On top of a router's head, under an opening that a hand can reach into, a belt joins two pulleys 51 mm across and up to 33 mm high, and fingers must be kept off it; 40 covers are needed a year. From the front pulley's axis on the flat top plate, the rear pulley is 85 mm back (±2 mm), its motor's washers reach 41 mm to each side and 128 mm back, and a box wall stands 134 mm back. M5 threads lie 58 mm to each side, 56 mm back; screw heads 13 mm wide sit 57 mm out at 15 mm back and 11 mm forward, others 10 mm wide 58 mm out at 34 mm back, and the head's opening is 57 mm above the plate.

The cover needs a top, two sides and a front; behind, the box wall closes it to within 7 mm. That is a simple fold in 1.5 mm DC01, stiff enough for a hand and cheap at one per machine.

The motor's washers set the width: 89 mm inside leaves 3.7 mm at each side. The inside height of 37.5 mm clears the taller pulley by 4.5 mm.

Full flanges along the plate would land on the neighbouring screw heads. Only a foot 24 mm long is left round each M5 screw, and elsewhere the sides end 4 mm above the plate, a gap too low for a finger. Two screws free the cover when the belt needs tightening.

The model, in CadQuery:

```python
"""Belt cover. It stands on the top plate, and keeps fingers from the Z belt under the head's open top.

The origin lies on the plate, 40 mm behind the front pulley's axis, and +y points back.
"""

import cadquery as cq

SIDES = (-1, 1)
SKIN, SKIN_R = 1.5, 1.5  # covers: sheet, inside bend radius
CLEAR = {4: 4.5, 5: 5.5, 6: 6.6, 8: 9}  # ISO 273 medium
HEAD_W = 240
CARRIAGE_W = HEAD_W - 2 * SKIN
TOP_PLATE_W = CARRIAGE_W - 2 * SKIN
BELT_COVER_W, BELT_COVER_H, BELT_COVER_Y = 92, 39, (-72, 88)
BELT_COVER_SCREW, BELT_COVER_FOOT = (58, 16), 24

HOOD_CORNER = SKIN + SKIN_R
HOOD_SEAM = HOOD_CORNER + 0.5
BELT_COVER_SCREWS = [(s * BELT_COVER_SCREW[0], BELT_COVER_SCREW[1]) for s in SIDES]

(front, rear), (screw_x, screw_y), half = BELT_COVER_Y, BELT_COVER_SCREW, BELT_COVER_W / 2


def bends(body, heights):
    """The hood's lengthwise bend edges at the given heights, without those at the flanges' ends."""
    return body.edges("|Y").filter(
        lambda e: abs(e.Center().x) < half + 1 and any(abs(e.Center().z - z) < 0.01 for z in heights)
    )


# top, sides and flanges
outer = [(screw_x + 8, SKIN), (half, SKIN), (half, BELT_COVER_H)]
inner = [(half - SKIN, BELT_COVER_H - SKIN), (half - SKIN, 0), (screw_x + 8, 0)]
section = [
    *outer,
    *[(-x, z) for x, z in outer[::-1]],
    *[(-x, z) for x, z in inner[::-1]],
    *inner,
]
cover = (
    cq.Workplane("XZ", origin=(0, rear, 0))
    .polyline(section)
    .close()
    .extrude(rear - front - HOOD_SEAM)
)
cover = bends(cover, (0, BELT_COVER_H)).fillet(SKIN_R + SKIN)
cover = bends(cover, (SKIN, BELT_COVER_H - SKIN)).fillet(SKIN_R)

# only a foot round each screw is left of the flanges
feet = (
    cq.Workplane()
    .center(0, screw_y)
    .rect(TOP_PLATE_W, BELT_COVER_FOOT)
    .extrude(HOOD_CORNER + 1)
)
trim = cq.Workplane().rect(TOP_PLATE_W, TOP_PLATE_W).extrude(HOOD_CORNER + 1).cut(feet)
cover = cover.cut(trim)

# front, folded down from the top
front_wall = (
    cq.Workplane("YZ")
    .polyline(
        [
            (front + 2 * HOOD_CORNER, BELT_COVER_H),
            (front, BELT_COVER_H),
            (front, HOOD_CORNER),
            (front + SKIN, HOOD_CORNER),
            (front + SKIN, BELT_COVER_H - SKIN),
            (front + 2 * HOOD_CORNER, BELT_COVER_H - SKIN),
        ]
    )
    .close()
    .extrude(half - HOOD_SEAM, both=True)
    .edges("|X")
    .edges(cq.selectors.NearestToPointSelector((0, front, BELT_COVER_H)))
    .fillet(SKIN_R + SKIN)
    .edges("|X")
    .edges(cq.selectors.NearestToPointSelector((0, front + SKIN, BELT_COVER_H - SKIN)))
    .fillet(SKIN_R)
)
cover = cover.union(front_wall)

screw_holes = cq.Workplane().pushPoints(BELT_COVER_SCREWS).circle(CLEAR[5] / 2).extrude(SKIN)
result = cover.cut(screw_holes)
```
